This terminal takes 35 A from two 6 mm² wires down to a land on a relay's ceramic. With x right, y up and z forward from the base plate's centre and underside, in mm, the wires lie on a face at z 15.5, clamped by an M3.5 screw at (5.2, -37.8) that pulls 2,300 N on a 6 wide square nut below, the housing's seat is at z 13.5, with a post from x 3.6 to 5.3 at y -30 that is heat-staked over the terminal's inner edge to hold it down, and the land, at z 3.7, spans x 3.5 to 7.4 from y -14.5 up to a pin's foot at y -9.3. It passes between a wall at x 4.8 and a barb at x 9.35, near y -32, a screw well 11.5 wide at (0, -23.8) and a board that starts at y -14.9 and z 8.2, and stays 9 from its mirrored partner where both leave the resin; 50,000 are needed a year.

At 35 A the conductor should add little heat, so it is copper, 2 mm thick, bent from one piece in a progressive die and tinned for soldering. The narrowest part is the toe, with 3.5 x 2 = 7.0 mm², or 5 A/mm².

The wire pad is 8.8 x 7.6 mm with a 3.8 mm hole. The nut presses on it with 2,300 / (6² - 0.785 x 3.8²) = 93 MPa, which copper bears.

Behind the pad the arm narrows to 3.75 mm, between the wall and the barb, and then follows the curve of the screw well.

The riser goes down 0.3 mm clear of the board's edge. Its upper part starts 4.6 mm from the centre line, so the two poles leave the resin 9.2 mm apart. Continued straight down, it would overhang the land by 0.9 mm. It therefore steps inward, and the toe lies within the land, 0.5 mm short of the pin's foot.

The part in build123d (millimetres):

```python
"""Terminal T1."""

from build123d import *

WIDTH, MOUNT_PITCH = 22.5, 47.6  # the standard solid state relay's two M4 fixing holes
CLEAR = 0.3
MOUNTS = [(0, -MOUNT_PITCH / 2), (0, MOUNT_PITCH / 2)]
FRONT = 27
WELL_OD = 11.3
POLE_X, POLE_Y = 5.2, 37.8
POLES = [(x, y) for y in (-POLE_Y, POLE_Y) for x in (-POLE_X, POLE_X)]  # L1, T1, A1, A2
BARB_X = 9.35
PLATE_T = 2.5
CERAMIC = (16.8, 31, 0.63)
FOIL_T = 0.3
LAND_TOP = PLATE_T + 2 * FOIL_T + CERAMIC[2]
WELL_CLEAR = WELL_OD + 0.6
TERMINAL_FACE, PAD_W, PAD_L, TERMINAL_HOLE = 15.5, 8.8, 7.6, 3.8
ARM = (5.4, BARB_X - 0.2)  # between the wire stop's foot and the barb's way in
LOAD_T, LOAD_R, RISER_Y, TOE_Y = 2, 1.6, -16.2, -9.8
LOAD_TAIL, LOAD_TOE, JOG_Z = (4.6, 8.3), (3.7, 7.2), (8.5, 11)  # the risers leave the resin 9.2 apart; the toes lie within their lands
LOAD_PATH = [(-POLE_Y - PAD_L / 2, TERMINAL_FACE - LOAD_T / 2), (RISER_Y, TERMINAL_FACE - LOAD_T / 2),
             (RISER_Y, LAND_TOP + LOAD_T / 2), (TOE_Y, LAND_TOP + LOAD_T / 2)]
BATH_L = 57
BLOCK_Y = 33.1
STAKE_Y = 30
STUD_X = sum(ARM) / 2
STUD_HOLE = 1.75


def bent_section(plane, path, thickness, radius):
    """The edge view of a strip that is bent along a centre line."""
    with BuildSketch(plane) as section:
        with BuildLine():
            FilletPolyline(*path, radius=radius + thickness / 2)
        trace(line_width=thickness)
    return section.sketch


def bent_strip(path, width, thickness, radius):
    """A strip along Y, bent up and down."""
    with BuildPart() as strip:
        extrude(bent_section(Plane.YZ, path, thickness, radius), amount=width / 2, both=True)
    return strip.part


def terminal_plan(side, tail, shoulder, end, stud):
    """A terminal from the front: the pad, an arm round the screw well as far as the shoulder, and a tail."""
    inner, outer, start, well = POLE_X - PAD_W / 2, POLE_X + PAD_W / 2, LOAD_PATH[0][0], -MOUNT_PITCH / 2
    with BuildSketch() as plan:
        Polygon((inner, start), (outer, start), (outer, start + PAD_L), (ARM[1], -BLOCK_Y), (ARM[1], -STAKE_Y), (outer, -BATH_L / 2),
                (outer, shoulder - 1.5), (tail[1], shoulder), (tail[1], end), (tail[0], end), (tail[0], well),
                (ARM[0], well - 1), (ARM[0], start + PAD_L), (inner, start + PAD_L), align=None)
        with Locations(MOUNTS[0]):
            Circle(WELL_CLEAR / 2, mode=Mode.SUBTRACT)
        fillet([v for v in plan.vertices() if v.Y < start + PAD_L + CLEAR], 0.8)
        with Locations(POLES[1]):
            Circle(TERMINAL_HOLE / 2, mode=Mode.SUBTRACT)
        if stud:
            with Locations((STUD_X, -STAKE_Y)):
                Circle(STUD_HOLE / 2, mode=Mode.SUBTRACT)
    return plan.sketch if side > 0 else plan.sketch.mirror(Plane.YZ)


def terminal(side, path, thickness, radius, tail, toe=None):
    plan = terminal_plan(side, tail, path[1][0] - radius - thickness / 2, 0, stud=not toe)
    with BuildPart() as part:
        extrude(Pos(Z=JOG_Z[0] if toe else 0) * plan, amount=FRONT, dir=(0, 0, 1))
        if toe:
            with Locations((side * sum(toe) / 2, 0)):
                Box(toe[1] - toe[0], BATH_L, JOG_Z[1], align=(Align.CENTER, Align.CENTER, Align.MIN))
        add(bent_strip(path, WIDTH, thickness, radius), mode=Mode.INTERSECT)
    return part.part


LOAD = (LOAD_PATH, LOAD_T, LOAD_R, LOAD_TAIL, LOAD_TOE)

result = terminal(1, *LOAD)
```
